Behind a drone's body, two parallel beams carry the battery tray. This is one of them; the same piece should serve both sides. Yearly need: 120.

Datum: the aircraft's middle at ground level, x forward, heights up, in mm. The beam's centre plane is 24 from the centre line.
- Body floor: underside at 19, rear edge at x −66. M3 screws come down through it at x 28 and −46.
- Tray: underside at 23, from x −68 back. M3 screws come down at x −108, −138 and −191.
- Two straps, 22 wide and 1.5 thick, pass between tray and beam at x −85 and −160.
- Screw heads under the floor leave a width from 18.5 to 28 off the centre line.
- Stay at least 5 above the ground.
- Load: batteries of 1.32 kg centred at x −138; at 3 g, 40 N on the pair.

The beam is a cantilever with screws entering its top edge. I mill it from quarter-inch 7075 plate, 6.35 mm thick. That fits between the screw heads and leaves 1.7 mm of metal each side of an M3 thread.

The top edge steps from 19 to 23 mm just behind x −95, so floor and tray each get a flat seat. The step comes after the front strap, which passes through the 4 mm space ahead of it. The rear strap gets a notch 2 mm deep.

Under the floor the beam is 10 mm deep. The weakest section is at the x −46 screw, where the hole leaves 3.35 mm of width: 20 N × 92 mm / (3.35 × 10²/6) = 33 MPa. 7075 yields at well over ten times that. Toward the tail the underside rises from 9 to 16 mm above ground, because the moment falls off there.

The threads run right through and the section is symmetrical, so left and right are the same piece.

The part in FreeCAD (millimetres):

```python
"""Tail spar, drawn on its side: x is the aircraft's x, y is the height above ground, and the thickness runs from z = 0 to SPAR_T."""

import FreeCAD as App
import Part
from FreeCAD import Vector

FOOT_H = 19
SPAR_T = 6.35
SPAR_X = (35, -200)
SPAR_STEP = -99
SPAR_LOW = (9, 16)
SPAR_ROOT_SCREWS, TRAY_SCREWS = (28, -46), (-108, -138, -191)
TRAY_Z = 23
STRAP_X = (-85, -160)
STRAP_W = 22


def spar_edge():
    notch = (STRAP_X[1] + STRAP_W / 2 + 4, STRAP_X[1] - STRAP_W / 2 - 4)
    points = [(SPAR_X[0], FOOT_H), (SPAR_STEP + 4, FOOT_H), (SPAR_STEP, TRAY_Z), (notch[0], TRAY_Z), (notch[0] - 2, TRAY_Z - 2),
              (notch[1] + 2, TRAY_Z - 2), (notch[1], TRAY_Z), (SPAR_X[1], TRAY_Z), (SPAR_X[1], SPAR_LOW[1]), (SPAR_STEP - 10, SPAR_LOW[0]),
              (SPAR_X[0], SPAR_LOW[0])]
    return Part.Face(Part.makePolygon([Vector(x, y, 0) for x, y in points + points[:1]]))


spar = spar_edge().extrude(Vector(0, 0, SPAR_T))
spar = spar.makeFillet(3.2, [e for e in spar.Edges if e.BoundBox.ZLength > SPAR_T / 2])
for x in SPAR_ROOT_SCREWS + TRAY_SCREWS:
    spar = spar.cut(Part.makeCylinder(3 / 2, TRAY_Z + 1, Vector(x, 0, SPAR_T / 2), Vector(0, 1, 0)))

result = spar
Part.show(result)
```
